- The hook that holds a sling under a cargo drone and drops open to let it go.
- Datum: the hook's pivot, a 10 mm pin. x runs toward the latch, z up.
- Sling: rope up to 25 mm, at x = 55.
- Latch: swings about (107, 59). Its 16 mm roller has its centre at (107, -20) and must be able to roll out from under the hook's tip.
- Side cheeks stand 18 mm apart.
- 6 mm stop pins: (97.8, 16) limits lift; (5.1, 17.3) must stop the hook at 80° open.
- A return spring pulls 15 N upward at x = 15.
- Load: 2,210 N downward, or the same pull 30° to the side.
- Outdoors, dirt and rain. 24 a year.

This is a beam on two supports. The roller carries 2,210 × 55 / 107 = 1,136 N, and the moment under the sling is 1,136 × 0.052 = 59 N m.

I mill it from quenched and tempered 42CrMo4, 17 mm thick to swing between the cheeks. Bare, this steel rusts in the rain, so I have it painted, with the bore, the thread and the tip's underside left bare and greased. The bar is 22 mm deep. A shallow seat, 36 mm wide over its rounded lips and 4 mm deep, keeps the rope in place and leaves 18 mm. There a plumb pull gives about 100 MPa; with the pull 30° to the side, both bendings add up to about 105 MPa, which this steel carries easily.

The loaded rope bends over both edges of the seat and, when it pulls to the side, over a lower edge too: square edges could cut it. So the long edges of the top have an 8 mm radius from x = 25 to the tip, and those of the underside the same from x = 40 to 80. Below, the rounding runs out at x = 30 and 90, which leaves the roller its full width at the tip. With square edges the worst stress would be 90 MPa; the rope is worth the difference. The 1 mm flat between the top's two radii still meets the first stop pin. The edges that stay square are sharp in the program; I break them by 0.5 mm after milling, for the rope can brush those of the tip as it slides off.

The tip's underside is an arc of 70.97 mm about the latch's pivot. The roller can leave without lifting the load, and the load cannot turn the latch.

Behind the pivot a tail 22 mm long and 10 mm high meets the second pin at 80°. An M4 thread in the top takes the spring's post. The spring gives 15 × 15 = 225 N mm, above the 160 N mm of the hook's own weight, so an empty hook closes.

The part in FreeCAD (millimetres):

```python
"""Load hook. The tip's underside is an arc about the latch's pivot and lies on the latch's roller: letting go takes under 2 N m at the full 2,210 N.
The origin here is not the pivot, which stands at x = -55, y = 366; y runs up, and z through the thickness.
Painted, but for the bore, the thread and the tip's underside. Edges drawn sharp are broken by 0.5 before painting."""

import math
import FreeCAD as App
import Part
from FreeCAD import Vector

HOOK_T = 17
HOOK_PIVOT = (-55, 366)
LATCH_PIVOT = (52, 425)
SEAR_R = 71
HOOK_SEAT = 8
SPRING_X = -40
BAR_X = -30                        # from here to the tip the top's long edges are rounded for the rope
EDGE_R, LIP_R = 8, 12              # the long edges, and the lips of the seat


def lines(*points):
    return Part.makePolygon(list(points)).Edges


def arc(start, end, centre):
    """The shorter arc from start to end about centre."""
    radius = (start - centre).Length
    out = start + end - centre * 2
    return Part.Arc(start, centre + out * (radius / out.Length), end).toShape()


def sear(radius, x):
    return Vector(x, LATCH_PIVOT[1] - math.sqrt(radius ** 2 - (x - LATCH_PIVOT[0]) ** 2), 0)


SPRING_POST = Vector(SPRING_X, HOOK_PIVOT[1] + 12, HOOK_T / 2)

x, z = HOOK_PIVOT

# what comes off the lower long edges; its sloped ends let the rope slide past
relief = Part.Face(Part.makePolygon([
    Vector(-26.25, z - 11, -1), Vector(36.25, z - 11, -1), Vector(25, z - 2, -1),
    Vector(-15, z - 2, -1), Vector(-26.25, z - 11, -1)])).extrude(Vector(0, 0, HOOK_T + 2))
# the rounded bar, 0.02 proud all round for a clean cut
rounded = Part.makeBox(80, 22.04, HOOK_T + 0.04, Vector(-40, z - 10.02, -0.02))
rounded = rounded.makeFillet(EDGE_R, [e for e in rounded.Edges if e.Length > 79])
relief = relief.cut(rounded)

# the bar, with the seat and its lips
seat_depth = 12 - HOOK_SEAT
seat_r = (15 ** 2 + seat_depth ** 2) / (2 * seat_depth)
seat = Vector(0, z + HOOK_SEAT + seat_r, 0)
lip_y = z + 12 - LIP_R
lip_x = math.sqrt((seat_r + LIP_R) ** 2 - (seat.y - lip_y) ** 2)
right, left = Vector(lip_x, lip_y, 0), Vector(-lip_x, lip_y, 0)
seat_right = seat + (right - seat) * (seat_r / (seat_r + LIP_R))
seat_left = seat + (left - seat) * (seat_r / (seat_r + LIP_R))
top_right, top_left = Vector(lip_x, z + 12, 0), Vector(-lip_x, z + 12, 0)

tip = [sear(SEAR_R - 0.03, u) for u in (46, 52, 58)]
bar = [Part.Arc(*tip).toShape()]
bar += lines(tip[2], Vector(58, z + 12, 0), top_right)
bar += [arc(top_right, seat_right, right), arc(seat_right, seat_left, seat), arc(seat_left, top_left, left)]
bar += lines(top_left, Vector(BAR_X, z + 12, 0), Vector(BAR_X, z - 10, 0), Vector(36, z - 10, 0), tip[0])
hook = Part.Face(Part.Wire(bar)).extrude(Vector(0, 0, HOOK_T))
hook = hook.makeFillet(EDGE_R, [e for e in hook.Edges
                                if e.CenterOfMass.y > z + 7 and abs(e.CenterOfMass.z - HOOK_T / 2) > 8])

# the pivot's end stays square, for the spring's post
pivot = Vector(x, z, 0)
eye_r, corner_r = 12, 2.5
reach = eye_r + corner_r
tab_dx = math.sqrt(reach ** 2 - (5 + corner_r) ** 2)
bar_dx = math.sqrt(reach ** 2 - (10 + corner_r) ** 2)
# centres of the three inner corners: above the tab, below it, and under the bar
above = pivot + Vector(-tab_dx, 5 + corner_r, 0)
below = pivot + Vector(-tab_dx, -5 - corner_r, 0)
under = pivot + Vector(bar_dx, -10 - corner_r, 0)
eye_above, eye_below, eye_under = [pivot + (c - pivot) * (eye_r / reach) for c in (above, below, under)]
tab_above = Vector(above.x, z + 5, 0)
tab_below = Vector(below.x, z - 5, 0)
bar_under = Vector(under.x, z - 10, 0)
eye_top = Vector(x, z + 12, 0)

side = lines(bar_under, Vector(BAR_X, z - 10, 0), Vector(BAR_X, z + 12, 0), eye_top)
side += [arc(eye_top, eye_above, pivot), arc(eye_above, tab_above, above)]
side += lines(tab_above, Vector(x - 22, z + 5, 0), Vector(x - 22, z - 5, 0), tab_below)
side += [arc(tab_below, eye_below, below), arc(eye_below, eye_under, pivot), arc(eye_under, bar_under, under)]
hook = hook.fuse(Part.Face(Part.Wire(side)).extrude(Vector(0, 0, HOOK_T))).removeSplitter()

hook = hook.cut(Part.makeCylinder(10.05 / 2, HOOK_T + 2, Vector(x, z, -1)))
hook = hook.cut(relief)
for d, depth in ((4, 9), (3.3, 11)):
    hook = hook.cut(Part.makeCylinder(d / 2, depth, SPRING_POST, Vector(0, -1, 0)))

result = hook.removeSplitter()
Part.show(result)
```
